A laser head hangs from a steel M8 screw that a farmer turns by hand to set its height. What's missing is the nut that joins the two. It bolts to the edge of the head's 12 mm base plate, which has two M5 threads there, 18 apart, 6 mm below its top and 11.5 deep. The screw stands upright, midway between them and 25 mm out from the edge.

The head weighs 6.2 kg; allow three times that for jolts in the field. Full travel is 150 mm, 120 turns, done perhaps daily and never with much grease. Separate guides keep the head level. It hangs under covers, in dust and some damp. Ten a year: two heads a machine, one nut each.

A steel screw that runs nearly dry in dust wants a different metal against it, so the nut is brass C360, which also cuts and taps cleanly. It is a piece of flat bar, 35 x 12, sawn to 30 mm, drilled and tapped.

At 12 thick it matches the plate and holds 9.6 turns of M8. With jolts the load is 6.2 × 9.81 × 3 = 182 N on about 147 mm² of thread flank, or 1.2 MPa, so wear should be slow.

The M8 thread is 25 from the plate and leaves 10 mm beyond its axis. Two 5.5 mm holes run the whole 35 mm, one each side of the thread, so M5 x 45 screws pull the block against the plate with 10 mm in its threads. Between each hole and the M8 thread 2.2 mm of brass remain, and 3.2 mm outside.

CAD program (build123d, mm):

```python
"""Lift nut."""

from collections import namedtuple
from functools import cache
from build123d import *

PROFILE = 40
MEMBER_Y = 180
FRAME_IN = MEMBER_Y - PROFILE / 2
HANGER = (155, 20, 2)
LIFT_AT = (-98, -20)
LIFT_NUT = (35, 30)
BASE_PLAY = 0.1
BASE = (146, 2 * (FRAME_IN - HANGER[2] - BASE_PLAY), 12)
DOWN = (0, 0, -1)
OUT = (1, 0, 0)
UNDER = (Align.CENTER, Align.CENTER, Align.MAX)
PITCH = {3: 0.5, 4: 0.7, 5: 0.8, 6: 1, 8: 1.25, 12: 1.5, 16: 1.5, 20: 1.5}
CLEAR = {3: 3.4, 4: 4.5, 5: 5.5, 6: 6.6, 8: 9}
TAP_RUNOUT = 2.5  # pitches of drilled hole under a blind thread
REAM_STOCK, REAM_RUNOUT = 0.2, 1
Holes = namedtuple("Holes", "at way d depth kind", defaults=["plain"])  # kind: plain; reamed or threaded (through); dowel or tapped (blind)


def grid(xs, ys, zs):
    return [(x, y, z) for x in xs for y in ys for z in zs]


def pair(half, middle=0):
    return (middle - half, middle + half)


def facing(point, way):
    return Plane(point, z_dir=way).location


def seats(row, lift=0):
    """Places for what enters a row of holes, lift above their mouths."""
    return [facing(Vector(p) - Vector(row.way) * lift, -Vector(row.way)) for p in row.at]


def drill(*rows):
    """Cuts rows of holes in the part that is being built."""
    for row in rows:
        with Locations(*seats(row)):
            Cylinder(row.d / 2, row.depth, align=UNDER, mode=Mode.SUBTRACT)
            if row.kind == "tapped":
                Cylinder((row.d - PITCH[row.d]) / 2, row.depth + TAP_RUNOUT * PITCH[row.d], align=UNDER, mode=Mode.SUBTRACT)
            if row.kind == "dowel":
                Cylinder(round(row.d - REAM_STOCK, 1) / 2, row.depth + REAM_RUNOUT, align=UNDER, mode=Mode.SUBTRACT)


def block(xs, ys, zs, mode=Mode.ADD):
    """A box between limits, in the part that is being built."""
    with Locations((sum(xs) / 2, sum(ys) / 2, sum(zs) / 2)):
        Box(abs(xs[1] - xs[0]), abs(ys[1] - ys[0]), abs(zs[1] - zs[0]), mode=mode)


LIFT_NUT_X = (-BASE[0] / 2 - LIFT_NUT[0], -BASE[0] / 2)
LIFT_NUT_HOLES = [Holes([(*LIFT_AT, 0)], DOWN, 8, BASE[2], "threaded"), Holes(grid([LIFT_NUT_X[0]], pair(9, LIFT_AT[1]), [-BASE[2] / 2]), OUT, CLEAR[5], LIFT_NUT[0])]


@cache
def make_lift_nut():
    """It is screwed to the base plate's edge, at x = -73. The origin is the middle of the plate's top, so the M8 thread's axis is at x = -98, y = -20."""
    with BuildPart() as part:
        block(LIFT_NUT_X, pair(LIFT_NUT[1] / 2, LIFT_AT[1]), (-BASE[2], 0))
        drill(*LIFT_NUT_HOLES)
    return part.part


result = make_lift_nut()
```
